Inside the thin aluminium bell of a drone motor, a ring closes the magnetic path behind 14 magnets and holds them evenly spaced; it is glued into a bore of 37.2 mm, 17.5 mm deep, that ends at a lip. Measured from the bell's open rim, the magnets fill the height from 2.5 to 17.5 mm; each spans 21 degrees, with 33.86 mm outside and 31.5 mm inside diameter and 0.3 mm chamfers along its two outer edges, round a 31 mm stator. The rotor reaches 20,000 rpm and 0.62 N m, has to be balanced by adding a little putty, and is needed 80,000 times a year.

Flux from each magnet turns sideways into its neighbours, so the ring has to be iron. Mild steel is turned to 37.15 mm outside and 33.9 mm inside. That fills the room between magnets and bell with 1.6 mm of iron and leaves thin glue gaps. How near the iron comes to saturation is to be measured.

Fourteen teeth at the lip end set the spacing. They are 1.25 mm wide, for gaps of about 1.35 mm between magnets, and only 1.2 mm high, because full-length steel ribs would short the flux from magnet to magnet. Their tips lie on 32.2 mm, further out than the magnets' faces, so they can't touch the stator. They are milled after turning, with 0.4 mm corner radii, which take a cutter of 0.8 mm at most. Radii of 0.6 mm would allow a stouter cutter, but would run about 0.04 mm into the magnets' chamfered edges, so that the magnets couldn't seat fully at the lip end. Those of 0.4 mm clear the edges by about 0.015 mm.

At the open rim, 2.5 mm of bore stays bare for the balancing putty, which spin presses outward against the steel. Zinc keeps off rust.

CAD program (FreeCAD, mm):

```python
"""Flux ring. The bell's open rim is at z = 6, and z runs from there toward the lip. The bare band under the magnets takes the balancing putty."""

import math
import FreeCAD as App
import Part
from FreeCAD import Vector

STATOR_Z = 8.5
STATOR_H = 15
STATOR_TOP = STATOR_Z + STATOR_H
POLES = 14
COMB_ID, COMB_W, COMB_H, COMB_CORNER = 32.2, 1.25, 1.2, 0.4     # the ring's teeth, which space the magnets; their corners clear the magnets' chamfers of 0.3
RING_ID = 33.9
RING_OD = 37.15
BELL_Z = 6


def turned(corners):
    """A round piece from its half section, as (radius, z) corners."""
    points = [Vector(r, 0, z) for r, z in corners]
    face = Part.Face(Part.makePolygon(points + points[:1]))
    return face.revolve(Vector(0, 0, 0), Vector(0, 0, 1), 360)


def magnet_seats():
    """The room inside the ring's teeth."""
    radius = RING_ID / 2
    pitch = 2 * math.pi / POLES

    # one tooth on +x, with the centre of its root fillet at (cx, cy)
    cy = COMB_W / 2 + COMB_CORNER
    cx = math.sqrt((radius - COMB_CORNER) ** 2 - cy ** 2)
    root = math.atan2(cy, cx)
    middle = (root - math.pi / 2) / 2
    on_ring = Vector(radius * math.cos(root), radius * math.sin(root), 0)
    on_fillet = Vector(cx + COMB_CORNER * math.cos(middle), cy + COMB_CORNER * math.sin(middle), 0)
    on_side = Vector(cx, COMB_W / 2, 0)
    tip = Vector(COMB_ID / 2, COMB_W / 2, 0)

    def other(p):
        """The same point on the tooth's other side."""
        return Vector(p.x, -p.y, 0)

    gap_middle = Vector(radius * math.cos(pitch / 2), radius * math.sin(pitch / 2), 0)
    gap_end = Vector(radius * math.cos(pitch - root), radius * math.sin(pitch - root), 0)
    tooth = [
        Part.Arc(other(on_ring), other(on_fillet), other(on_side)).toShape(),
        Part.LineSegment(other(on_side), other(tip)).toShape(),
        Part.LineSegment(other(tip), tip).toShape(),
        Part.LineSegment(tip, on_side).toShape(),
        Part.Arc(on_side, on_fillet, on_ring).toShape(),
        Part.Arc(on_ring, gap_middle, gap_end).toShape(),
    ]
    edges = []
    for i in range(POLES):
        angle = 180 / POLES + i * 360 / POLES
        edges += [e.rotated(Vector(0, 0, 0), Vector(0, 0, 1), angle) for e in tooth]
    return Part.Face(Part.Wire(edges))


comb_z = STATOR_TOP - COMB_H
lip = COMB_ID / 2 - 1     # the lip starts inside the teeth's tips, and the seats trim it
section = [(RING_ID / 2, BELL_Z), (RING_OD / 2, BELL_Z), (RING_OD / 2, STATOR_TOP - 0.4), (RING_OD / 2 - 0.4, STATOR_TOP), (lip, STATOR_TOP), (lip, comb_z), (RING_ID / 2, comb_z)]
ring = turned(section)
ring = ring.cut(magnet_seats().extrude(Vector(0, 0, STATOR_TOP + 1)))

result = ring.removeSplitter()
Part.show(result)
```
